- Joins a guide block to the end of an aluminium profile in a gantry's gripper head. Two per machine, 24 a year.
- Datum: the guide block's lower edge, on the profile's centre line.
- Profile: end face 40 mm wide, from 24 to 104 mm high, with M8 threads on the centre line at heights 44 and 84, 22 mm deep.
- Guide block: 70 mm wide, 105 mm high, 50 mm deep. Four M6 screws pass through it from the front, at 27 mm either side of the centre line, at heights 35 and 85. They reach 10 mm out of its rear face. That face must sit flat.
- A vertical rod in the block, 25 mm in front of its rear face, carries about 550 N.
- The head travels, so mass counts.

The guide block's screws are 54 mm apart but the profile is only 40 mm wide, so they can't reach it. This plate links the two patterns: two M8 screws fix it to the profile, then four M6 screws pull the block onto it.

The M8 screws end up behind the block, so they are countersunk and the face stays flat. The plate is 12 mm thick: the M6 screws get 10 mm of thread, and 7 mm of metal remain below the 5 mm countersinks.

Load is no problem. The rod stands 25 + 12 = 37 mm in front of the profile, so 550 N make 20 Nm, or about 510 N on M8 screws 40 mm apart.

The outline is the guide block's own, 70 x 105 mm, which backs the block fully. It is laser cut from 6061-T6 plate, then tapped and countersunk. Aluminium keeps it near 0.23 kg.

CAD program (FreeCAD, mm):

```python
"""Block plate."""

import FreeCAD as App
import Part
from FreeCAD import Vector

GROUND = 0.5                                   # ground off the gripper head's top plate, not off this one
CLEAR = {4: 4.5, 5: 5.5, 6: 6.6, 8: 9, 10: 11, 12: 13.5, 14: 16, 16: 17.5, 20: 24}
SIZE_15 = dict(w=15, h=15, pitch=60, m=4, sunk=(7.5, 5.3), H=24, W=47, L=62, flange=9, B=38, C=30, M=5)
FLANGE_TOP = 1543
FLANGE_T = 20
FLANGE_Z = FLANGE_TOP - FLANGE_T
SLEW_H = 35
SLEW_STEP = 5
SLEW_PILOT = 2
HEAD_TOP = FLANGE_Z + SLEW_PILOT - SLEW_H - SLEW_STEP
HEAD_T = 12 - GROUND
TUBE = 60
TUBE_Z = HEAD_TOP - HEAD_T - TUBE / 2
CROSS_H = 80
CROSS_FROM = -320
GUIDE_W, GUIDE_D, GUIDE_H, BLOCK_PLATE_T = 70, 50, 105, 12
GUIDE_Z = TUBE_Z - CROSS_H / 2 - SIZE_15["H"]
BACK = Vector(0, 1, 0)


def pm(a, mid=0):
    return (mid - a, mid + a)


def on(parent, places):
    """Each of places, on parent."""
    return [parent + place for place in places]


GUIDE_CROSS = [Vector(x, -GUIDE_D / 2, z) for x in pm(27) for z in (35, 85)]
CORE_BORES = [Vector(0, CROSS_FROM, z) for z in pm(CROSS_H / 4)]


def drill(shape, places, d, depth):
    return shape.cut([Part.makeCylinder(d / 2, depth, place, BACK) for place in places])


def countersink(shape, places, m, t):
    """For an ISO 10642 head at places, through a plate t thick."""
    shape = drill(shape, places, CLEAR[m], t)
    return shape.cut([Part.makeCone(1.12 * m, m / 2, 0.62 * m, place, BACK) for place in places])


plate = Part.makeBox(GUIDE_W, BLOCK_PLATE_T, GUIDE_H, Vector(-GUIDE_W / 2, -BLOCK_PLATE_T, 0))
plate = countersink(plate, on(Vector(0, -CROSS_FROM - BLOCK_PLATE_T, TUBE_Z - GUIDE_Z), CORE_BORES), 8, BLOCK_PLATE_T)
plate = drill(plate, on(Vector(0, GUIDE_D / 2 - BLOCK_PLATE_T, 0), GUIDE_CROSS), 6, BLOCK_PLATE_T)

result = plate
Part.show(result)
```
